This part carries the force of an air cylinder, up to 10.5 kN either way, to a cup in front, and lets a bundle of tubes 38.1 mm across, and the air that the bellows behind the cup breathes, pass along its axis. With the piston's front face as datum and the stroke fully out, the piston (55 mm bore, 23 mm thick, fitted from the rear with a 9 mm ring nut) lies behind it; the cup's 7 mm hub, bored 47 mm, starts 132.9 mm ahead and is held by another 9 mm ring nut; bushes of 50.8 mm bore lie 38 to 64 mm ahead and 90 to 116 mm behind; and a collar threaded M48 x 1.5 sits 145.8 to 173.8 mm behind. It slides back 30 mm from there through O-rings of 50 mm bore, 100,000 times a year, and vacuum pulls the cup forward with 1.4 kN; 60 a year.

The bundle sets the bore at 40 mm and the bushes set the outside at 50.7 mm before chrome. I turn it from heavy 304 tube, then chrome and grind it for the seals.

The piston bears on a 60 mm shoulder: 364 mm² of contact carries 10.5 kN at 29 MPa. The cup bears on the step at the nose, 162 mm² at 65 MPa.

The piston's thread is M54, larger than the running surface, so piston and nut pass over it from the rear. The tail's M48 is smaller than the seals, and a 4 mm ramp leads them up to size.

The thinnest wall is the relief behind the nose's M46 thread, 1.9 mm. Besides the nut's preload it sees at most 10.5 kN, if the cup jams on the way back, which is 42 MPa on 250 mm². Each thread ends in a 3 mm relief. A 5 mm blind hole in the shoulder takes a hook spanner, so nothing grips the chrome.

CAD program (OpenSCAD, mm):

```openscad
// Rod. Hollow, for the service lines and the bellows' air; the piston seats against its shoulder, the cup on its nose. The front seals go on over a fitting sleeve. Z points toward the cup; the piston's front face lies at z = -67.9.

$fn = 96;
eps = 0.01;

EDGE = 0.5;  // broken edges
LEAD_IN = 1;  // chamfers at the threads' tips
STROKE = 30;
RELIEF_W = 3;
RELIEF_DEPTH = 1.1;
BLOCK_T = 44.5;
PLATE_T = 15.9;
BARREL_L = 67;
SPIGOT_H = 6.5;
BOSS_L = 15.9;
PISTON_T = 23;
FRONT_Z = -PLATE_T - BLOCK_T;  // the barrel's front end
REAR_Z = FRONT_Z - BARREL_L - BLOCK_T;  // the rear block's back
END_Z = REAR_Z - PLATE_T;
PISTON_Z = FRONT_Z - BARREL_L + SPIGOT_H + STROKE;
ROD_D = 50.7;  // chrome adds 0.03 to the running diameter
ROD_BORE = 40;
ROD_EDGE = 0.3;
TAIL_THREAD = 48;
RAMP_L = 4;  // leads the rear seals from the thread up to the running diameter
HOOK_D = 5;  // a hook spanner holds the rod by its shoulder
HOOK_DEPTH = 5;
SHOULDER_D = 60;
SHOULDER_L = 10;
SEAT_D = 54.95;
PISTON_THREAD = 54;
NOSE_D = 46.95;
NOSE_THREAD = 46;
COLLAR_L = 28;
BUMPER_T = 10;
RING_NUT_T = 9;
BUMPER_Z = END_Z - BOSS_L - BUMPER_T;
TAIL_Z = BUMPER_Z - COLLAR_L;
CUP_Z = 72;
HUB_L = 7;
SHOULDER_Z = PISTON_Z + PISTON_T;
NOSE_Z = CUP_Z - HUB_L;

// Each thread runs from its tip to its relief.
tail = TAIL_Z;
tail_end = BUMPER_Z - RELIEF_W + 1;
middle = PISTON_Z - RING_NUT_T - 1;
middle_end = PISTON_Z - RELIEF_W + 1;
nose = CUP_Z + RING_NUT_T;
nose_end = CUP_Z + RELIEF_W - 1;
ramp = tail_end + RELIEF_W;
seat = middle_end + RELIEF_W;

// Half section of a round piece, from its corners (diameter, z).
module section(steps) {
    polygon([for (s = steps) [s[0] / 2, s[1]]]);
}

module rod() {
    difference() {
        rotate_extrude()
            section([
                [ROD_BORE, tail + EDGE],
                [ROD_BORE + 2 * EDGE, tail],
                // tail thread and its relief
                [TAIL_THREAD - 2 * LEAD_IN, tail],
                [TAIL_THREAD, tail + LEAD_IN],
                [TAIL_THREAD, tail_end],
                [TAIL_THREAD - 2 * RELIEF_DEPTH, tail_end],
                [TAIL_THREAD - 2 * RELIEF_DEPTH, ramp],
                // ramp and running diameter
                [TAIL_THREAD, ramp],
                [ROD_D, ramp + RAMP_L],
                [ROD_D, middle],
                // piston thread and its relief
                [PISTON_THREAD - 2 * LEAD_IN, middle],
                [PISTON_THREAD, middle + LEAD_IN],
                [PISTON_THREAD, middle_end],
                [PISTON_THREAD - 2 * RELIEF_DEPTH, middle_end],
                [PISTON_THREAD - 2 * RELIEF_DEPTH, seat],
                // piston seat
                [SEAT_D - 2 * ROD_EDGE, seat],
                [SEAT_D, seat + ROD_EDGE],
                [SEAT_D, SHOULDER_Z],
                // shoulder
                [SHOULDER_D, SHOULDER_Z],
                [SHOULDER_D, SHOULDER_Z + SHOULDER_L],
                // front running diameter
                [ROD_D, SHOULDER_Z + SHOULDER_L],
                [ROD_D, NOSE_Z - ROD_EDGE],
                [ROD_D - 2 * ROD_EDGE, NOSE_Z],
                // nose, its relief and thread
                [NOSE_D, NOSE_Z],
                [NOSE_D, nose_end - RELIEF_W],
                [NOSE_THREAD - 2 * RELIEF_DEPTH, nose_end - RELIEF_W],
                [NOSE_THREAD - 2 * RELIEF_DEPTH, nose_end],
                [NOSE_THREAD, nose_end],
                [NOSE_THREAD, nose - LEAD_IN],
                [NOSE_THREAD - 2 * LEAD_IN, nose],
                [ROD_BORE + 2 * EDGE, nose],
                [ROD_BORE, nose - EDGE]
            ]);

        // hook spanner's hole
        translate([0, -SHOULDER_D / 2 - eps, SHOULDER_Z + SHOULDER_L / 2])
            rotate([-90, 0, 0])
                cylinder(d = HOOK_D, h = HOOK_DEPTH + eps);
    }
}

rod();
```
